The throwing head of a ball robot tilts between two side arms on a turning hub. Design the right one. Datums: the tilt axis, and the hub's side face, which is only the flat ends of two 7.5 mm screw bosses and of the 2 mm ribs below them; inboard of that face is taken.

Two 3.5 mm screws enter the hub 92 mm below the axis, 57 and 95 mm behind it. The hub's disc lies 104.5 mm below. A 7.95 mm steel journal on the tilt axis ends 8 mm outboard of the face. A lock knob screws into it, and must press on your part, squeezing it on a 20 mm friction washer inboard.

The head hangs in a ring whose rear rim, 40 to 43 mm in radius about the barrel, passes 18 mm ahead of the tilt axis. Your part must stop it at 20° down and 30° up, against a hand's 1.5 N m. The head weighs 0.8 kg. Indoors, visible, 2,000 a year.

The arm has to be stiff and slim, and to carry stop surfaces, so I mould it in glass-filled nylon as a shell open toward the hub, with 3 mm walls.

It is 9 mm deep. The journal ends at 8 mm, so the knob meets the plastic 1 mm before the steel and really clamps. The pivot boss is 24 mm across, to back the 20 mm washer. A ring-shaped groove cores it out, so that it does not sink. The bore is 8.15 mm at its inner end, 0.2 mm over the journal, and widens outward with the draft.

The front end is a nose with two flats, 17.6 mm from the axis. One meets the ring's rim at 30° up, the other at 20° down, so no separate stops are needed.

Screw heads sit 2.5 mm from the hub's face in recessed bosses. The rear edge is bevelled, and the foot clears the hub's disc by 0.3 mm.

The model, in FreeCAD:

```python
"""Right cheek. x runs outboard, -y ahead, z up; the hub's face lies at x = 33, and the tilt axis at y = -76, z = 749."""

import math
import FreeCAD as App
import Part
from FreeCAD import Vector

THICK_WALL = 3
DRAFT = 1
PIN_DRAFT = 0.7
CLEAR = {2.9: 3.2, 3: 3.4, 3.5: 4, 4: 4.5, 5: 5.5, 6: 6.6}
TILT_Y = -76
TILT_Z = 749
TILT_RANGE = (-20, 30)
YOKE_FOOT, YOKE_IN, YOKE_OUT, YOKE_NOSE, YOKE_SCREW_Y, YOKE_SCREW_Z, YOKE_SEAT = 644.8, 33, 42, 17.6, 19, 657, 35.5
FACET = [(38, 30, 645), (YOKE_OUT, -12, 645), (YOKE_OUT, -41, 731)]
YOKE_SCREWS = [(s * YOKE_SCREW_Y, YOKE_SCREW_Z) for s in (-1, 1)]
TILT_JOURNAL = 7.95


def sin(angle):
    return math.sin(math.radians(angle))


def cos(angle):
    return math.cos(math.radians(angle))


def tan(angle):
    return math.tan(math.radians(angle))


def polar(r, angle, centre=(0, 0)):
    return (centre[0] + r * cos(angle), centre[1] + r * sin(angle))


def outline(corners, x, inset=0):
    """A closed wire at x through corners (y, z), or (y, z, radius) where they are round; they run counterclockwise."""
    points, turns = [Vector(x, c[0], c[1]) for c in corners], []
    for k, (corner, p) in enumerate(zip(corners, points)):
        r = corner[2] if len(corner) > 2 else 0
        a = (points[k - 1] - p).normalize()
        b = (points[(k + 1) % len(points)] - p).normalize()
        half = math.degrees(a.getAngle(b)) / 2
        middle = (a + b).normalize()
        way = math.copysign(1, b.cross(a).x)  # 1 at an outward corner, -1 at an inward one
        p = p + middle * (way * inset / sin(half))
        if r:
            r -= way * inset
            turns.append((p + a * (r / tan(half)), p + middle * (r / sin(half) - r), p + b * (r / tan(half))))
        else:
            turns.append((p, None, p))
    edges = []
    for (start, middle, end), following in zip(turns, turns[1:] + turns[:1]):
        if middle is not None:
            edges.append(Part.Arc(start, middle, end).toShape())
        if (following[0] - end).Length > 1e-6:
            edges.append(Part.LineSegment(end, following[0]).toShape())
    return Part.Wire(edges)


def rod(at, d, start, end, draft=0):
    """A round of diameter d at start, which narrows toward end by the draft."""
    origin, direction = Vector(start, at[0], at[1]), Vector(end - start, 0, 0)
    length = abs(end - start)
    if draft:
        return Part.makeCone(d / 2, d / 2 - length * tan(draft), length, origin, direction)
    return Part.makeCylinder(d / 2, length, origin, direction)


def beyond_facet(side, wall):
    """The space outside the bevel on a cheek's rear edge, moved into the cheek by the wall."""
    a, b, c = (Vector(side * x, y, z) for x, y, z in FACET)
    normal = ((b - a).cross(c - a) * -side).normalize()
    space = Part.makeBox(400, 400, 50, Vector(-200, -200, 0))
    space.Placement = App.Placement(a - normal * wall, App.Rotation(Vector(0, 0, 1), normal)) * space.Placement
    return space


def cheek_skin(side, wall):
    """The nose's two flats are the tilt's stops."""
    nose = lambda angle, along: polar(along, angle - 90, polar(YOKE_NOSE, angle, (TILT_Y, TILT_Z)))
    up, down = 180 - TILT_RANGE[1] + 0.85, 180 - TILT_RANGE[0] - 0.85
    tip = polar(YOKE_NOSE / cos((down - up) / 2), (up + down) / 2, (TILT_Y, TILT_Z))
    profile = [(30, YOKE_FOOT), (-36, 735, 40), (*nose(up, 32), 5), (*tip, YOKE_NOSE), (*nose(down, -32), 5), (-44, 677, 30), (-30, YOKE_FOOT)]
    start, end = YOKE_IN + 1.5, YOKE_OUT - wall
    rim = Part.Face(outline(profile, side * YOKE_IN, wall)).extrude(Vector(side * 1.5, 0, 0))
    dome = Part.makeLoft([
        outline(profile, side * start, wall),
        outline(profile, side * end, wall + (end - start) * tan(6)),
    ], True, True)
    return rim.fuse(dome).removeSplitter().cut(beyond_facet(side, wall))


side = 1

screws, pivot, inner = YOKE_SCREWS, (TILT_Y, TILT_Z), side * YOKE_IN
cheek = cheek_skin(side, 0).cut(cheek_skin(side, THICK_WALL))

bosses = [
    rod(screws[0], 12, side * (YOKE_OUT - 1), inner, DRAFT),
    rod(screws[1], 12, side * (YOKE_SEAT + 2.5), inner, DRAFT),
    rod(pivot, 24, side * (YOKE_OUT - 1), inner, DRAFT),
]
for boss in bosses:
    cheek = cheek.fuse(boss).removeSplitter()

holes = [rod(at, 7.4, side * YOKE_OUT, side * YOKE_SEAT, DRAFT) for at in screws]
holes += [rod(at, CLEAR[3.5], inner, side * YOKE_OUT) for at in screws]
holes.append(rod(pivot, TILT_JOURNAL + 0.42, side * YOKE_OUT, inner, PIN_DRAFT))
for hole in holes:
    cheek = cheek.cut(hole)

# A ring-shaped groove around the pivot
origin, outboard, depth = Vector(inner, *pivot), Vector(side, 0, 0), YOKE_OUT - THICK_WALL - YOKE_IN
groove = Part.makeCone(9.2, 9, depth, origin, outboard).cut(Part.makeCone(6.8, 7, depth, origin, outboard))
cheek = cheek.cut(groove)

result = cheek.removeSplitter()
Part.show(result)
```
